Six of these join a sprayer wheel's hub plate to its rim; with four wheels that makes 1,200 a year.

The inner end lies in an open slot in a 10 mm plate, from 50 to about 75 mm radius; the slot will be cut to suit the spoke. The outer end meets the rim's inner face at 285 mm radius. The rim's centre plane is about 21 mm further inboard than the plate's. A gear case stands close behind: its face is 30 mm inboard of the plate's mid-plane and it reaches out to 233 mm radius. On the other side stands the outer leg of the wheel's fork: its face is 12 mm outboard of the plate's mid-plane, and the spokes turn past it over their whole length.

A furrow can push the rim sideways with 600 N at 310 mm radius. Peak drive torque is 150 N m per wheel. Both ends are welded. Expect stones, mud and wet crop.

Sideways bending at the slot's mouth decides the section. If one spoke took the whole furrow load, it would see 600 x (310 - 75) mm = 141 N m. A 16 mm round bar has 402 mm³, so that is 351 MPa, just at the yield of S355. The rim spreads the load over its neighbours, so the real figure is lower. Torque adds little: about 46 MPa if shared by six.

Thicker bar would use up the gaps to the fork's leg and the gear case. At its inner end a 16 mm spoke passes about 4 mm clear of the leg, and at 233 mm radius about 6 mm clear of the case.

The offset of rim to plate over 235 mm makes a slope of 5 degrees. Both ends are sawn at that slant, so they stand square to the wheel and close the weld gap at the rim. Cut length is 235.8 mm.

Round bright bar sheds crop, needs no machining, and can be turned to line up its slants before welding.

The model, in CadQuery:

```python
"""Spoke. Along x from the middle of its inner end, which lies 50 mm from the wheel's axis; +z is the inboard side. Both ends are cut to the wheel's dish."""

from math import cos, radians, tan
import cadquery as cq

RIM = (25, 25, 2.5)
RIM_R = 310
SPOKE_D = 16
SPOKE_DISH = 5
SPOKE_ROOT = 50
SPOKE_L = (RIM_R - RIM[0] - 0.12 - SPOKE_ROOT) / cos(radians(SPOKE_DISH))

lean = SPOKE_D * tan(radians(SPOKE_DISH))
between_ends = (
    cq.Workplane("XZ")
    .polyline(
        [
            (-lean, -SPOKE_D),
            (SPOKE_L - lean, -SPOKE_D),
            (SPOKE_L + lean, SPOKE_D),
            (lean, SPOKE_D),
        ]
    )
    .close()
    .extrude(SPOKE_D, both=True)
)

result = (
    cq.Workplane("YZ")
    .circle(SPOKE_D / 2)
    .extrude(1.5 * SPOKE_L, both=True)
    .intersect(between_ends)
)
```
